The turning root of a swinging towel arm. Heights are from the end that faces the fixed hub.

- Below: a slide ring, 20 mm outside and 10.2 mm inside.
- On the swivel axis: a press-in bush, 12 mm outside, 15 mm long.
- Arm: a 14 mm brass tube with a steel core, horizontal at 11.25 mm, starting 3 mm from the axis, joined for good.
- Thrust washer: 14.4 mm across, underside at 15.6 mm, pressing down with 400 N. Springs and a screw head stand up to 5.3 mm above that level.
- On top: a press-in cap, 20 mm wide, with a 14.68 mm knurled plug 2 mm long. The plug is hollow, 13 mm inside, so springs and screw head stand up into it. A blade must be able to lift it.
- Load: 50 N down on the arm, 393 mm out.
- Room: 24 mm across, 25 mm high. Bright chrome, wet.
- 40,000 a year.

I turn it from C360 brass, 20 mm across to match ring and cap, and 21 mm high. The arm is silver-brazed in a 14.1 mm socket, right through the wall.

The arm's root would stand in the way of the bush, and the heat would distort a finished bore. So both bores are finished after brazing, through knuckle, tube and core together. The 12 mm seat runs through, with a 20° lead-in; it is 15.6 mm long, so the bush stays clear of the thrust washer. Above it a well, 14.6 mm wide and 5.4 mm deep, takes washer, springs and screw head, and leaves a 2.7 mm wall for the cap's press fit.

A notch 0.6 mm deep in the top rim, opposite the arm, lets a blade under the cap. The weak spot is the sharp corner round the tube: I estimate 145 MPa there under 50 N, a little above softened brass's yield, to be tested.

CAD program (CadQuery, mm):

```python
"""Knuckle."""

from math import radians, tan
import cadquery as cq

ARM_PITCH = 52
EDGE = 0.2  # broken edges
LEAD_ANGLE = 20  # lead-in for the bush
LEAD_SLOPE = tan(radians(LEAD_ANGLE))
BRAZE_GAP = 0.1  # on the diameter
HUB_D, HUB_H = 20, 27.5
SLIDE_T = 1  # the slide ring, between hub and knuckle
KNUCKLE_Z, KNUCKLE_H = HUB_H / 2 + SLIDE_T, 21
ARM_AT = ARM_PITCH / 2 - KNUCKLE_Z
ARM_D = 14
ARM_FLOOR = 3
NOTCH_D, NOTCH_L, NOTCH_H = 8, 1.5, 0.6  # opposite the arm, to lever the cap out
BUSH_D = 12
SEAT_LEAD = 1
WELL_D, WELL_H = 14.6, 5.4


def pivot_bore():
    """The bush's seat and the springs' well, cut through knuckle, tube and core once they are brazed."""
    return (
        cq.Workplane("XY")
        .circle(BUSH_D / 2)
        .extrude(KNUCKLE_H)
        .faces(">Z")
        .workplane()
        .circle(WELL_D / 2)
        .extrude(-WELL_H)
    )


seat_lead = cq.Workplane(obj=cq.Solid.makeCone(BUSH_D / 2 + SEAT_LEAD * LEAD_SLOPE, BUSH_D / 2, SEAT_LEAD))
arm_socket = (
    cq.Workplane("XZ", origin=(0, -ARM_FLOOR, ARM_AT))
    .circle((ARM_D + BRAZE_GAP) / 2)
    .extrude(HUB_D)
)
notch = (
    cq.Workplane("XY", origin=(0, (HUB_D + NOTCH_D) / 2 - NOTCH_L, KNUCKLE_H))
    .circle(NOTCH_D / 2)
    .extrude(-NOTCH_H)
)

knuckle = (
    cq.Workplane("XY")
    .circle(HUB_D / 2)
    .extrude(KNUCKLE_H)
    .edges("%CIRCLE")
    .chamfer(EDGE)
    .cut(pivot_bore())
    .cut(seat_lead)
    .faces(">Z")
    .edges(cq.selectors.RadiusNthSelector(0))
    .chamfer(EDGE)
    .cut(arm_socket)
    .cut(notch)
)

result = knuckle
```
